- Keeps a rail shuttle from drifting sideways: it rolls on the upright web of a floor rail when the shuttle wanders.
- It turns on a fixed upright pin of 16 diameter, between two tabs 62 apart. The pin's middle is 76 above the floor.
- From the pin's axis it is 23.5 to the web, 25 to a bracket ahead and 30.5 to a running wheel behind.
- The shuttle needs 1.5 of play to the web.
- One rail's web is 70 high, the other's 140.
- About 350 N at worst, at 0.8 m/s, now and then.
- Lint and damp; nobody will grease it.
- 480 a year, four to a shuttle.

Without grease and with only passing contact, a plain nylon roller on a steel pin does the job and has no bearing for lint to clog. The load averages 350 / (16.3 × 61) = 0.35 MPa in the bore.

The web stands 23.5 from the axis and 1.5 of that is play, so the diameter is 44. That also leaves 3 mm to the bracket and 8.5 to the wheel. The roller is 61 long and nearly fills the pin. It has to reach down: on the low rail only its bottom 24 mm meets the web. The 1 mm of end play lets damp nylon grow by 1.6 % before it binds.

It is turned and drilled from PA6 bar, with a bore of 16.3 and 1 mm chamfers on the outer edges.

The part in FreeCAD (millimetres):

```python
"""Side roller. Z is the pin's axis, upward; z = 0 is the roller's lower end, which rests on the lower tab, 45 above the floor."""

import FreeCAD as App
import Part
from FreeCAD import Vector

ROCKER_LOW = 36
ROCKER_HIGH = 116
SWEEP_T = 3
SWEEP_LUG_T = 6
SWEEP_H = ROCKER_HIGH - ROCKER_LOW - 2 * SWEEP_LUG_T
ROLLER_PIN_D, ROLLER_PIN_L = 16, SWEEP_H - 2 * SWEEP_T
SIDE_ROLLER_D = 44
SIDE_ROLLER_L = ROLLER_PIN_L - 1


def turned(profile):
    """A profile of (radius, z), revolved about Z."""
    points = [Vector(r, 0, z) for r, z in profile]
    section = Part.Face(Part.makePolygon(points + [points[0]]))
    return section.revolve(Vector(0, 0, 0), Vector(0, 0, 1), 360)


SIDE_ROLLER_BORE = ROLLER_PIN_D + 0.3
SIDE_ROLLER_PROFILE = [(SIDE_ROLLER_BORE / 2, 0), (SIDE_ROLLER_D / 2 - 1, 0), (SIDE_ROLLER_D / 2, 1), (SIDE_ROLLER_D / 2, SIDE_ROLLER_L - 1), (SIDE_ROLLER_D / 2 - 1, SIDE_ROLLER_L),
                       (SIDE_ROLLER_BORE / 2, SIDE_ROLLER_L)]

result = turned(SIDE_ROLLER_PROFILE)
Part.show(result)
```
